This cap closes the inner end of a robot's slide-in battery and carries its electrical contacts into a dock. Measure from the case's end face and axis, outwards positive.

- Case: 105 × 62 mm, 2 mm walls, inner corners filled by gussets of 8.5 × 8.5 mm, with M3 threads in them at ±48.3 and ±26.8.
- The dock's face, which stops the battery, is at +6 mm.
- In it is a pocket of 63.2 × 25.2 mm, 12 deep, with 3 mm foam on its floor. The foam seals when pressed to 2 mm.
- The contact socket is 32 × 14 mm and stands 12.5 mm out from its flange, which is 54 × 24 mm. Two 2.9 mm tapping screws hold it at ±23. It must end level with the sealing face.
- A 3 mm foam frame, 39 × 21 outside, seals the socket, also at 2 mm.
- Foam pads on the cell pack, at ±41.5 mm, have their faces at −13 and want 1 mm of squeeze.
- This end rides first on to a 50 mm wide rail, level with the case's underside.

200 a year, used in rain.

Everything here follows from where the faces meet, so I start with depths. The plate is 6 mm thick and stops on the dock. A snout of 62 × 24 mm stands 10 mm further out: it has 0.6 mm of play all round in the pocket and presses the dock's foam to 2 mm.

The plate is hollow behind a 2.5 mm face. The socket's flange lies on that face from inside, so its body ends flush with the snout. A recess 2 mm deep round the opening holds the foam frame at its sealing thickness. Pilot holes of 2.2 mm take the tapping screws. No foam lies between plate and case: that joint is bedded in silicone as the cap is screwed on, to keep rain from the cells.

Two ribs, 4 mm thick, reach back to −14 and squeeze the pack's pads by 1 mm, which keeps the cells from rattling.

The snout's edges are chamfered 0.8 mm to find the pocket. The plate's lower edge is bevelled 4 × 1.2 mm to climb on to the rail.

Printed PA12 forms these ribs and pockets without a mould.

The model, in build123d:

```python
"""Contact cap, about the middle of the case: y points outwards and z up; the case's end face, the brief's datum, is at y = 177."""

from build123d import *

CLEAR = {2.5: 2.9, 3: 3.4, 4: 4.5, 5: 5.5, 8: 8.2, 12: 12.2}
FOAM_ROOM = 2
TAPPING_PILOT = (2.2, 7.5)
CASE_L = 354
CASE_W = 105
CASE_H = 62
CASE_WALL = 2
CASE_R = 4
CAP_T = 6
CASE_SCREWS = [(x, z) for x in (-48.3, 48.3) for z in (-26.8, 26.8)]
RACK_HEAD = 50
CAP_LEAD_IN = (4, 1.2)  # the contact cap's lower edge rides up on to the rail
CELL_L = 65
CELL_GROUPS = 4
PACK_Y = -104
PACK_END = PACK_Y + CELL_GROUPS * (CELL_L + 1) + 1
PAD_X, PAD_SIZE, PAD_ROOM = 41.5, (8, 3, 36), 2  # foam between pack and cap
CONTACT_SIZE = (32, 14)
CONTACT_EAR = 23
DOCK_Y = CASE_L / 2 + CAP_T
CAP_FLOOR = DOCK_Y - 2.5
SNOUT = (62, 24, 10)
SNOUT_R = 4
CONTACT_Y = DOCK_Y + SNOUT[2]
SOCKET_GASKET = (39, 21)
Y = Vector(0, 1, 0)
ADD, CUT = Mode.ADD, Mode.SUBTRACT
FROM_FLOOR = (Align.CENTER, Align.CENTER, Align.MIN)


def outline(points, plane=Plane.XY):
    """A face through its corners (u, v); a third number rounds that corner."""
    with BuildSketch(plane) as sketch:
        Polygon(*[p[:2] for p in points], align=None)
        for p in points:
            if len(p) > 2:
                fillet(sketch.vertices().sort_by_distance((p[0], p[1], 0))[0], p[2])
    return sketch.sketch


def rounded(length, width, r, plane=Plane.XY, at=((0, 0),)):
    with BuildSketch(plane) as sketch:
        with Locations(*at):
            RectangleRounded(length, width, r)
    return sketch.sketch


def side(y):
    """The x-z plane at y; its normal is -y."""
    return Plane.XZ.offset(-y)


def facing(at, way):
    """The place of a part whose own z points along way."""
    return Plane(at, z_dir=way).location


def rods(places, way, d, length, mode=ADD):
    with Locations(*[facing(at, way) for at in places]):
        Cylinder(d / 2, length, align=FROM_FLOOR, mode=mode)


def holes(places, way, d, depth):
    rods(places, way, d, depth, CUT)


def block(xs, ys, zs, mode=ADD):
    with Locations((sum(xs) / 2, sum(ys) / 2, sum(zs) / 2)):
        Box(*[abs(b - a) for a, b in (xs, ys, zs)], mode=mode)


def end_cap(s):
    """The hollow plate of either cap, with its spigot."""
    w, h = CASE_W - 2 * CASE_WALL - 0.8, CASE_H - 2 * CASE_WALL - 0.8
    extrude(rounded(CASE_W, CASE_H, CASE_R, side(s * CASE_L / 2)), CAP_T, dir=Y * s)
    extrude(rounded(w, h, 16, side(s * CASE_L / 2)), 3, dir=Y * -s)
    extrude(rounded(w - 4, h - 4, 14, side(s * CAP_FLOOR)), 2 * CAP_T, dir=Y * -s, mode=CUT)


def cap_screw_holes(s):
    ends = [(x, s * (CASE_L / 2 + CAP_T), z) for x, z in CASE_SCREWS]
    holes(ends, Y * -s, CLEAR[3], CAP_T)
    holes(ends, Y * -s, 6.2, 2)


def contact_ears(y, z=0):
    return [(x, y, z) for x in (-CONTACT_EAR, CONTACT_EAR)]


(w, h), (run, rise), floor = CONTACT_SIZE, CAP_LEAD_IN, -CASE_H / 2
with BuildPart() as part:
    end_cap(1)
    for s in (-1, 1):
        block((s * PAD_X - 2, s * PAD_X + 2), (PACK_END + PAD_ROOM, CAP_FLOOR), (-PAD_SIZE[2] / 2, PAD_SIZE[2] / 2))
    extrude(rounded(*SNOUT[:2], SNOUT_R, side(CONTACT_Y)), SNOUT[2])
    chamfer(part.faces().sort_by(Axis.Y)[-1].edges(), 0.8)
    block((-w / 2 - 0.3, w / 2 + 0.3), (CAP_FLOOR, CONTACT_Y), (-h / 2 - 0.3, h / 2 + 0.3), CUT)
    extrude(rounded(*[size + 0.6 for size in SOCKET_GASKET], 2, side(CAP_FLOOR)), -FOAM_ROOM, mode=CUT)
    holes(contact_ears(CAP_FLOOR), Y, *TAPPING_PILOT)
    extrude(outline([(DOCK_Y - run, floor), (DOCK_Y, floor), (DOCK_Y, floor + rise)], Plane.YZ), RACK_HEAD / 2 + 5, both=True, mode=CUT)
    cap_screw_holes(1)

result = part.part
```
